Five a year. This upright plate joins the right jaw's carriage to its piston rod and its rack. Coordinates: back from the carriage's centre line, down from the carriage plate's underside.

- A foot, 40 × 20, is welded to the outer face, from 15 to 55 back and 0 to 20 down.
- The rod's axis is 95 back, 55 down. Its coupling bush has a neck 14.5 mm across and 13.9 long, closed on the inner side by a 25 mm washer. The coupling must float, as the rail alone guides.
- The rack, 20 mm square, ends against the inner face at 115 to 135 back and 35 to 55 down, with an M6 screw at 125, 47.
- A pinion of 26 mm tip radius, also 115 to 135 back, has its axis 13 down; the plate passes under it.
- The carriage plate starts 7 mm further out than the foot's end. The carriage's end cap reaches further in, over this plate, but stays 12 mm above the carriage plate's underside.

With a shaft gripped, the foot's end is 31 mm from the gripper's middle, and the jaw can close 14 mm more. Stay on your own side. Rod and rack may each push with 1,870 N, and the rack may pull as hard.

Between the foot's end and the middle, 17 mm is usable, so I take 15 mm S355 plate and have the profile laser-cut. Closed fully, it stops 2 mm short of the middle.

The worst case is a blocked jaw, when the rack pushes or pulls with its full 1,870 N, 30 mm behind the rod. Across the eye, 14 mm of height and 13.5 of thickness remain: 56,100 / 425 = 132 MPa.

The eye is 16 mm for a 14.5 mm neck, so the rod can shift by 0.75 mm all round. A 27 mm spot face brings the plate to 13.5 mm there, which leaves 0.4 mm of play along the rod whatever the rolled plate measures.

A 3 mm deep rebate keeps the rack square, with a shoulder at its front only. The rack's height has to be set to the pinion, within the 0.5 mm that the 7 mm hole allows each way, before the M6 screw is tightened. The screw also takes the rack's pull, which acts at the teeth, 10 mm above it, and tips the rack about its lower edge, 8 mm below it: 1,870 × 18 / 8 = 4,210 N, and 4,210 / 20.1 = 209 MPa, a third of the 640 at which class 8.8 yields. Between foot and eye the upper edge drops, to pass 1 mm under the pinion. At the foot, the plate stands out at least 5 mm all round as a land for the weld.

CAD program (build123d, mm):

```python
"""Right lug. x runs back, with the carriage's centre line at 95; y runs up from the pinion's axis, with the carriage plate's underside at 13; z runs outward from the inner face."""

from build123d import *

SIDES = (-1, 1)
WIDE = {4: 5, 5: 6, 6: 7}  # wide clearance hole for each thread
HEIGHT = 168
TOP_T = 15
AXIS_Z = -HEIGHT / 2
RAIL_GROOVE = 2
RAIL_Z = RAIL_GROOVE - TOP_T
CARRIAGE_H = 48
CYL_Z, CYL_Y = {-1: -54, 1: -126}, 190  # the left cylinder lies above the pinion, the right one below
LUG_T = 15
LUG_Y = 105
LUG_EYE = 16
LUG_REBATE = 3
LUG_SPOT_D, LUG_EYE_T = 27, 13.5  # the eye is spot-faced to this thickness, so that the coupling floats on any rolled plate
MODULE = 2
TEETH = 24
GEAR_W = 20
GEAR_Y = 210
PITCH_R = MODULE * TEETH / 2
RACK_H = 20
RACK_SCREW = 8
RACK_BACK = PITCH_R - MODULE + RACK_H
PLATE_T = 10
PLATE_Z = RAIL_Z - CARRIAGE_H - PLATE_T  # underside of the carriage plate
LUG_FOOT_W = 40
LUG_FOOT_T = 20
LUG_FOOT_Y = 110
BASE = (Align.CENTER, Align.CENTER, Align.MIN)


def peg(at, way, d, length, mode=Mode.ADD):
    with Locations(Plane(at, z_dir=way)):
        Cylinder(d / 2, length, align=BASE, mode=mode)


def drill(at, way, d, depth):
    peg(at, way, d, depth, Mode.SUBTRACT)


def holes(d, points):
    with Locations(*points):
        Circle(d / 2, mode=Mode.SUBTRACT)


def outline(*points):
    return Polygon(*points, align=None)


LUG_TOP, LUG_LOW, LUG_BACK = PLATE_Z + 7 - AXIS_Z, PLATE_Z - LUG_FOOT_T - 5 - AXIS_Z, LUG_FOOT_Y + LUG_FOOT_W + 8  # lands for the foot's weld
LUG_END, LUG_NEAR = GEAR_Y + GEAR_W, PITCH_R + MODULE + 1
LUG_AXIS = {s: CYL_Z[s] - AXIS_Z for s in SIDES}
LUG_FAR = {s: LUG_AXIS[s] - s * 15 for s in SIDES}
LUG_OUTLINE = {  # depth, and height above the pinion's axis
    -1: [(LUG_Y, LUG_LOW), (LUG_BACK, LUG_LOW), (180, 14), (200, 14), (207, LUG_NEAR), (LUG_END, LUG_NEAR), (LUG_END, LUG_FAR[-1]), (170, LUG_FAR[-1]),
         (147, LUG_TOP), (LUG_Y, LUG_TOP)],
    1: [(LUG_Y, LUG_LOW), (150, LUG_FAR[1]), (LUG_END, LUG_FAR[1]), (LUG_END, -LUG_NEAR), (180, -LUG_NEAR), (LUG_BACK, -4), (LUG_BACK, LUG_TOP), (LUG_Y, LUG_TOP)]}
side = 1

inner = LUG_T if side < 0 else 0
with BuildPart() as lug:
    with BuildSketch():
        outline(*LUG_OUTLINE[side])
        holes(LUG_EYE, [(CYL_Y, LUG_AXIS[side])])
        holes(WIDE[6], [(GEAR_Y + GEAR_W / 2, -side * (RACK_BACK - RACK_SCREW))])
    extrude(amount=LUG_T)
    with Locations((GEAR_Y, 0, inner)):
        Box(GEAR_W, 2 * abs(LUG_FAR[side]), 2 * LUG_REBATE, align=(Align.MIN, Align.CENTER, Align.CENTER), mode=Mode.SUBTRACT)  # seat of the rack, cut after welding
    drill((CYL_Y, LUG_AXIS[side], inner), (0, 0, side), LUG_SPOT_D, LUG_T - LUG_EYE_T)  # seat of the coupling's washer

result = lug.part
```
